We need a lid for an inspection hole in the front of a robot's cast arm. Fitters open it to look between the two nuts of the lifting shaft.

Measured from the hole's centre:

- the hole is 14 mm across
- four M3 threads sit at 11 mm below and 28 mm above, 14 mm to either side
- the milled face reaches 23 mm down, 35 mm up and 21 mm to each side

A 1 mm rubber gasket goes between and is squeezed to 0.85 mm. No load but the gasket's. The front is splashed with water (IP55) and wiped down, so nothing sharp should stand out. Yearly need: 200.

With no load but the gasket's, a flat laser-cut plate is enough: DC01 sheet, 1.9 mm, tumbled and powder coated against the splash water.

The plate is 54 × 40 mm. It reaches 22 mm below the hole's centre and 32 mm above, so it stays on the milled face all round. The gasket gets a land of at least 13 mm beside the hole and 15 mm below it.

The four 3.4 mm holes follow the threads. Corners are rounded to 3 mm, so that a cloth doesn't catch. There is no bend, countersink or thread.

CAD program (CadQuery, mm):

```python
"""Front plate. The origin is the middle of its back, 5 mm above the hole's centre; x points up, z away from the arm."""

import cadquery as cq

CLEAR = {3: 3.4, 4: 4.5, 5: 5.5, 6: 6.6, 8: 9}


def pairs(*spots):
    """Each spot and its mirror image."""
    return [(x, side * y) for x, y in spots for side in (-1, 1)]


size = (54, 40)
spots = pairs((-16, 14), (23, 14))
INSPECTION_T = 1.9

result = (
    cq.Workplane("XY")
    .rect(*size)
    .extrude(INSPECTION_T)
    .edges("|Z")
    .fillet(3)
    .faces(">Z")
    .workplane(origin=(0, 0, INSPECTION_T))
    .pushPoints(spots)
    .hole(CLEAR[3])
)
```
